This part closes the open side of a belt sander's frame. Datum: drive shaft's axis in the plane of the frame's rim; x rearward, y up, mm.

- Rim outline: (-160,-57) (15,-57) (58,-36) (58,21.5) (-102.5,232) (-136.5,232) (-146,223) (-146,204) (-144,202) (-144,148) (-93,140) (-40,64) (-40,42) (-58,12) (-119,12) (-120,18) (-160,18) (-166.5,5) (-166.5,-51).
- Wheels behind it: 97 mm at (0,0), 48 mm at (-124,-21) and (-124,187). Nothing passes the rim.
- It folds down 90 degrees on 4 mm pins in the rim plane at y -63, between lugs 18.6 mm apart, centred on x -129 and -6.
- A latch knob on the frame's top, at x -119, has its axis 16 mm behind the rim. Its skirt, 14.1 mm inner radius, starts 4 mm above the top and has a gap that frees the cover.
- A 35 mm vacuum nozzle plugs in. Fingers must stay out.
- 20,000 a year.

A large, light shell with hinges, a latch and a pipe in one piece calls for injection moulding, in ABS. The wall is 2.4 mm and the shell 4.8 mm deep, with its outline taken from the rim.

The dust port sits at (-72, -25), where its 35 mm bore faces the gap between the two lower wheels. Two bars across it leave openings of about 10 mm.

Each hinge knuckle is 18 mm long with a 4.3 mm hole. A pin from either side of the mould forms it. A square heel on the knuckle meets the frame's underside, 6 mm from the pin, and stops the cover at 90 degrees.

At the top an oval peg reaches 8.5 mm above the frame, so the latch's skirt overlaps it by 4.5 mm.

The weak spot is the open cover. Its tip is 295 mm from the pins and the heels bear at most 4.2 mm inboard of them, so 10 N at the tip puts at least 700 N on the heels. It must not be leant on.

The model, in FreeCAD:

```python
"""Side cover.

x and y are the brief's. z points into the frame, and z = 0, the cover's open edge, lies 0.2 mm outside the rim.
"Downwards" and "below" mean along -z, away from the frame.
"""

import math
import FreeCAD as App
import Part
from FreeCAD import Vector

FRAME_DEPTH = 38
FRAME_TOP, FRAME_BOTTOM, FRAME_NOSE, NOSE_TOP = 232, -57, -166.5, 18
ARM_BACK = [(58, 21.5), (-102.5, FRAME_TOP), (-136.5, FRAME_TOP)]
FRAME_HEEL = 15  # the underside rises right behind the rear hinge, which leaves room for its drill
FRAME_OUTLINE = [(-160, FRAME_BOTTOM), (FRAME_HEEL, FRAME_BOTTOM), (58, -36), *ARM_BACK, (-146, 223), (-146, 204), (-144, 202), (-144, 148), (-93, 140),
                 (-40, 64), (-40, 42), (-58, 12), (-119, 12), (-120, NOSE_TOP), (-160, NOSE_TOP), (FRAME_NOSE, 5), (FRAME_NOSE, -51)]
HINGES = (-129, -6)
HINGE_Y = -63
HINGE_R = 5
KNUCKLE_L = 18
COVER_GAP, COVER_H, COVER_T = 0.2, 4.8, 2.4
BELT_PORT, PORT_BORE = (-72, -25), 35  # takes a 35 mm vacuum hose
LATCH_X = -119
LATCH_Z = -22
LATCH_D = 33


def frame_outline(inset, z):
    """The frame's outline at height z, moved inwards with sharp corners."""
    points = []
    for i, (x, y) in enumerate(FRAME_OUTLINE):
        x0, y0 = FRAME_OUTLINE[i - 1]
        x1, y1 = FRAME_OUTLINE[(i + 1) % len(FRAME_OUTLINE)]
        a, b = math.hypot(x - x0, y - y0), math.hypot(x1 - x, y1 - y)
        ax, ay = (y0 - y) / a, (x - x0) / a
        bx, by = (y - y1) / b, (x1 - x) / b
        k = inset / (1 + ax * bx + ay * by)
        points.append(Vector(x + k * (ax + bx), y + k * (ay + by), z))
    return Part.makePolygon(points + points[:1])


def pull(inset, depth, angle):
    """Extrudes the frame's outline downwards, narrowing by the draft angle."""
    far = inset + depth * math.tan(math.radians(angle))
    return Part.makeLoft([frame_outline(inset, 0), frame_outline(far, -depth)], True, True)


def port_cone(radius, angle):
    """A round plug below the cover, narrowing downwards by the draft angle."""
    far = radius - 26 * math.tan(math.radians(angle))
    return Part.makeCone(radius, far, 26, Vector(*BELT_PORT, -COVER_H), Vector(0, 0, -1))


def side_profile(points, x, y, reach):
    """Extrudes an outline, given in y and z, to either side of x."""
    wire = Part.makePolygon([Vector(x - reach, y + py, pz) for py, pz in points + points[:1]])
    return Part.Face(wire).extrude(Vector(2 * reach, 0, 0))


HOOK_W, HOOK_R = 10, 2
HOOK_Z = FRAME_DEPTH + COVER_GAP + LATCH_Z - LATCH_D / 2 + 2.9 + HOOK_R

# its square heel stops the open cover against the frame
heel_top = COVER_GAP + FRAME_BOTTOM - HINGE_Y
knuckle_profile = Part.makeCylinder(HINGE_R - 1, 400, Vector(-200, HINGE_Y, 0), Vector(1, 0, 0)).multiFuse([
    side_profile([(-4.5, 0), (0, 0), (0, heel_top), (-4.2, heel_top)], 0, HINGE_Y, 200),
    side_profile([(0, -4.5), (9, -4.5), (9, 0), (0, 0)], 0, HINGE_Y, 200),
]).removeSplitter()
knuckles = []
for x in HINGES:
    # widest at z = 0, with 1 degree of draft both ways
    wide = KNUCKLE_L / 2
    narrow = wide - 8 * math.tan(math.radians(1))
    outline = [(-narrow, -8), (narrow, -8), (wide, 0), (narrow, 8), (-narrow, 8), (-wide, 0), (-narrow, -8)]
    wire = Part.makePolygon([Vector(x + px, HINGE_Y - 15, pz) for px, pz in outline])
    knuckles.append(Part.Face(wire).extrude(Vector(0, 30, 0)).common(knuckle_profile))

cover = pull(0, COVER_H, 3)
underside = min(cover.Faces, key=lambda face: face.CenterOfMass.z)
cover = cover.makeChamfer(0.8, underside.Edges)
cover = cover.cut(pull(COVER_T, COVER_H - COVER_T, 3)).multiFuse(knuckles)

# The holes for the hinge pins, run out to either side.
for x, way in zip(HINGES, (-1, 1)):
    start = Vector(x - way * KNUCKLE_L / 2 - way, HINGE_Y, COVER_GAP)
    cover = cover.cut(Part.makeCylinder(2.15, 120, start, Vector(way, 0, 0)))

# hook that the latch knob holds
hook = side_profile(
    [(-2, -4), (3, -4), (3.4, 0), (3.5, HOOK_Z), (3.4, HOOK_Z + HOOK_R + 0.2), (0.7, HOOK_Z + HOOK_R + 0.2), (0.5, 0), (-2, 0)],
    LATCH_X, FRAME_TOP, HOOK_W / 2)
# its oval tip leads the knob's skirt on
tip = Vector(LATCH_X, FRAME_TOP + 2, HOOK_Z)
oval = Part.Ellipse(tip + Vector(HOOK_W / 2 - 0.2, 0, 0), tip + Vector(0, 0, HOOK_R), tip)
hook_tip = Part.Face(Part.Wire(oval.toShape())).extrude(Vector(0, 6.5, 0))
cover = cover.fuse(hook).fuse(hook_tip)

# dust port
cover = cover.fuse(port_cone(PORT_BORE / 2 + 2.8, 1)).cut(port_cone(PORT_BORE / 2, -0.7))

# bars keep fingers out
port = Vector(*BELT_PORT, -COVER_H)
bars = [Part.makeBox(2, PORT_BORE + 2, COVER_T, port + Vector(x - 1, -(PORT_BORE + 2) / 2, 0)) for x in (-6, 6)]
cover = cover.cut(Part.makeCylinder(PORT_BORE / 2, COVER_T, port).cut(bars))

result = cover.removeSplitter()
Part.show(result)
```
